Inside a robot's base, a cable bundle 16 mm across rolls in a U round the motor housing as the arm turns ±170°. It is greased and has no sleeve. The part lines the ring-shaped room, so that the bundle never rubs on cast metal.

Datum: the turning axis, z up from the seat.
- Seat: three M3 threads on a 136 mm circle, at 0° and ±105°.
- Inside: the motor housing, 89 across, on a flange 112 across and 10 high. Its upper flange, also 112 across, begins at z = 90, and the drive above that is 110 across.
- Outside: a cast bore of 186 up to z = 107, widening to 202 at z = 120. The edge at z = 107 is rounded to a radius of 20.
- Above: the turret turns from z = 125.
- The bundle enters from below at 180°, through an opening 84 wide that begins 62 mm from the axis.
- 1,000 a year.

The bundle slides on this wall at every turn, so the surface must be smooth, slippery and indifferent to grease. HDPE is all three, and 1,000 a year suits a mould.

The liner is an open cup, 183 mm across and 120 mm high, with 2 mm walls drafted by 1.2°. It stands 1 mm or more clear of the casting and leaves a channel of about 43 to 45 mm round the motor housing, and of 33 mm beside its upper flange, which is still twice the bundle. A 122 mm hole in the floor clears the flange by 5 mm all round. The top 16 mm thins to 1.5 mm at the rim and flares to 195 mm, which turns the rim away from the moving bundle.

The cable opening cuts floor and wall. It is 40 mm high, about 90 mm wide at the floor and 84 mm at the top. Its edges lean about 4°, so the mould halves can shut against each other there. Three countersinks let the M3 heads lie flush under the loop.

CAD program (CadQuery, mm):

```python
"""J1 loop liner."""

import math
import cadquery as cq

DRAFT = 1.2  # degrees, on castings and mouldings
SLOPE = math.tan(math.radians(DRAFT))

LINER_WALL, LINER_BORE, LINER_PCD = 2, 122, 136
GATE_FLARE = 3  # a side, toward the floor: a gate's edges lean 4 degrees or more
COUNTERSINK = 6.72  # ISO 10642, M3: the heads lie flush under the loops
SCREW_CLEARANCE = 3.4

DIAMETER, HEIGHT = 183, 120
LIP, FLARE = 16, 6
GATE_WIDTH, GATE_HEIGHT = 84, 40


def polar(r, angle):
    return r * math.cos(math.radians(angle)), r * math.sin(math.radians(angle))


def spun(profile):
    """Revolves a closed profile of (diameter, level) about Z."""
    return (
        cq.Workplane("XZ")
        .polyline([(d / 2, level) for d, level in profile])
        .close()
        .revolve(360, (0, 0, 0), (0, 1, 0))
    )


def liner_form(wall):
    d = DIAMETER - 2 * wall
    return (
        spun([
            (0, wall),
            (d - 2 * SLOPE * (HEIGHT - LIP), wall),
            (d, HEIGHT - LIP),
            (d + 2 * FLARE + wall / 2, HEIGHT),
            (0, HEIGHT),
        ])
        .faces("<Z")
        .edges()
        .fillet(4 - wall)
    )


bore = spun([
    (0, LINER_WALL + 1),
    (LINER_BORE, LINER_WALL + 1),
    (LINER_BORE + 2 * SLOPE * (LINER_WALL + 2), -1),
    (0, -1),
])

half = GATE_WIDTH / 2
gate = (
    cq.Workplane("YZ", origin=(-DIAMETER, 0, 0))
    .polyline([(-half - GATE_FLARE, -1), (half + GATE_FLARE, -1), (half, GATE_HEIGHT), (-half, GATE_HEIGHT)])
    .close()
    .extrude(DIAMETER - 30)
    .edges("|X and >Z")
    .fillet(3)
)

result = (
    liner_form(0)
    .cut(liner_form(LINER_WALL))
    .cut(bore)
    .cut(gate)
    .copyWorkplane(cq.Workplane("XY", origin=(0, 0, LINER_WALL)))
    .pushPoints([polar(LINER_PCD / 2, angle) for angle in (-105, 0, 105)])
    .cskHole(SCREW_CLEARANCE, COUNTERSINK, 90)
)
```
